This is the body of the front drawer that takes a sample plate into a DNA-testing instrument. Datum: plate centre, drawer shut, at the guide grooves' lower face; x to the rear, y left, z up, in mm.

- Grooves: 3.4 high, floors 198 apart, faces 186 apart. Travel 185 out, 3 in.
- Loose plate holder: 104 x 148 x 7, one corner cut by 8, top at z 16. Freeing a stuck plate presses it down with 220 N.
- A 100.5 x 138 heating unit at up to 100 °C rises to z 7, its 74 x 110 block on through the holder to z 12.7, its 128 x 160 foot, with screw heads, to z 2.2. Its two 4 mm pins at (-22, ±74.5) rise from z 3 to 27 and must lock the drawer.
- Damper pinion: module 1, 16 teeth, axis at (-51, -90, -13.5).
- At z 23, a spring pulls forward with 12 N at y -86, and a 12 mm buffer at (32.5, 86) ends the opening.
- Latch hook at (235, 0, -4); front cover at x -125, held by two 4.2 mm screws at y ±55, z -7.
- Wiped with 70% ethanol. 1,200 a year.

Pocket, tongues, rack, posts and latch strike all have to keep their places to each other, so they are one injection moulding. Glass-filled PBT stays stiff beside the 100 °C unit.

The frame is a tray open underneath, with 2.5 mm walls and mostly 1° draft. Its ribs end at z 5, which is 2 mm above the lowered pins. Notches in the rear wall let it pass over them at assembly.

The pocket is 104.8 x 148.8 mm with one cut corner, so the holder seats one way only. Its floor is open over 103.4 x 141 mm, which clears the rising unit by about 1.5 mm a side. Two slots take the pins and lock the drawer.

The tongues are 3 mm thick. Freeing a plate loads each with 110 N: 110 x 5.75 / (104 x 3² / 6) = 4 MPa.

The rack's 78 teeth cover the whole travel. Two 7.1 mm posts meet the spring and the buffer.

CAD program (CadQuery, mm):

```python
"""Drawer frame, in the instrument's coordinates: the brief's datum lies at (85, 0, 150), with the same axes."""

from math import pi
import cadquery as cq

DRAFT = 1
FINE_DRAFT = 0.6
DUCT_Z = 141
WELL_X = 85
TRAY_X0 = -40
TRAY_X1 = 320
TRAY_W = 180
TRAY_Z0 = 150
TRAY_Z1 = 166
TRAY_T = 2.5
TONGUE_W = 197
TONGUE_T = 3
POST_X = 312
POST_Y = 86
POST_D = 7
PIN_Z = 173
HOLDER_W = 104
HOLDER_L = 148
HOLDER_H = 7
KEY_CORNER = 8
MODULE = 1
DAMPER_X = 34
RACK_Z = 144.5
LOCATOR_X = -22
LOCATOR_Y = 74.5
LOCATOR_D = 4
BOTH = (-1, 1)


def pad(w, l, z0, z1, r=0, draft=0, at=((0, 0),)):
    """A rectangle at z0, extruded to z1; draft narrows it on the way."""
    outline = cq.Sketch().push(at).rect(w, l).reset()
    if r:
        outline = outline.vertices().fillet(r).reset()
    return cq.Workplane("XY", origin=(0, 0, z0)).placeSketch(outline).extrude(z1 - z0, taper=draft)


def peg(d, z0, z1, draft, at):
    """A circle at z0, extruded to z1; draft narrows it on the way."""
    return cq.Workplane("XY", origin=(0, 0, z0)).pushPoints(at).circle(d / 2).extrude(z1 - z0, taper=draft)


def holder_outline(play=0):
    """One corner is cut, at A1, so that the holder seats one way only."""
    return (
        cq.Sketch()
        .rect(HOLDER_W + play, HOLDER_L + play)
        .vertices("<X or <Y")
        .fillet(5)
        .reset()
        .vertices(">X and >Y")
        .chamfer(KEY_CORNER)
        .reset()
    )


def locator_ways():
    """The locating pins rise through the frame, which locks the drawer, and pass under its rear wall."""
    slots = pad(
        LOCATOR_D + 4, 10, TRAY_Z1, TRAY_Z1 - HOLDER_H - TRAY_T, 1.5, 3,
        [(WELL_X + LOCATOR_X, s * LOCATOR_Y) for s in BOTH],
    )
    notches = pad(8, 8, TRAY_Z0, TRAY_Z0 + 5, draft=3, at=[(TRAY_X1, s * LOCATOR_Y) for s in BOTH])
    return slots, notches


length, middle, well = TRAY_X1 - TRAY_X0, [((TRAY_X0 + TRAY_X1) / 2, 0)], [(WELL_X, 0)]
under, seat, root = TRAY_Z1 - TRAY_T, TRAY_Z1 - HOLDER_H, RACK_Z + 1.25 * MODULE

frame = (
    pad(length, TONGUE_W, TRAY_Z0, TRAY_Z0 + TONGUE_T, 3, at=middle)
    .union(pad(length, TRAY_W, TRAY_Z0 + TONGUE_T, TRAY_Z1, 4, DRAFT, middle))
    .cut(pad(length - 2 * TRAY_T, TRAY_W - 2 * TRAY_T, TRAY_Z0, under, 1.5, DRAFT, middle))
    .union(pad(1.8, TRAY_W - 3, under, TRAY_Z0 + 5, draft=DRAFT, at=[(x, 0) for x in (0, 170, 220, 270)]))  # ribs
    .union(pad(HOLDER_W + 6, HOLDER_L + 6, under, seat - TRAY_T, 7, DRAFT, well))
)

pocket = (
    cq.Workplane("XY", origin=(WELL_X, 0, TRAY_Z1))
    .placeSketch(holder_outline(0.8))
    .extrude(-HOLDER_H, taper=DRAFT)
)
frame = frame.cut(pocket).cut(pad(HOLDER_W - 0.6, HOLDER_L - 7, seat, seat - TRAY_T, KEY_CORNER, at=well))
for way in locator_ways():
    frame = frame.cut(way)

posts = [(POST_X, s * POST_Y) for s in BOTH]  # stop and spring posts
frame = (
    frame.union(peg(POST_D + 0.1, TRAY_Z1, PIN_Z + 6, FINE_DRAFT, posts))
    .cut(peg(3, PIN_Z + 6, TRAY_Z1, FINE_DRAFT, posts))
    .union(pad(TRAY_T, 12, TRAY_Z0, DUCT_Z + 2.5, draft=FINE_DRAFT, at=[(TRAY_X1 - TRAY_T / 2, 0)]))  # strike
    .union(pad(TRAY_T, 130, TRAY_Z0, 137, draft=FINE_DRAFT, at=[(TRAY_X0 + TRAY_T / 2, 0)]))  # carries the front
)

fascia_screws = cq.Workplane("YZ", origin=(TRAY_X0 + TRAY_T, 0, 143)).pushPoints([(s * 55, 0) for s in BOTH])
frame = frame.union(fascia_screws.circle(9 / 2).extrude(-TRAY_T, combine=False))
frame = frame.cut(fascia_screws.circle(4.8 / 2).extrude(-7, combine=False))

rack_x = DAMPER_X + 23 * pi * MODULE
tooth_h = 2.25 * MODULE
teeth = cq.Sketch().rarray(pi * MODULE, 1, 78, 1).trapezoid(2.35 * MODULE, tooth_h, 70, angle=180).reset()
frame = frame.union(pad(248, 4.2, TRAY_Z0, root, draft=DRAFT, at=[(rack_x, -TRAY_W / 2)])).union(
    cq.Workplane("XZ", origin=(rack_x, -TRAY_W / 2, root - tooth_h / 2)).placeSketch(teeth).extrude(2, both=True)
)

result = frame
```
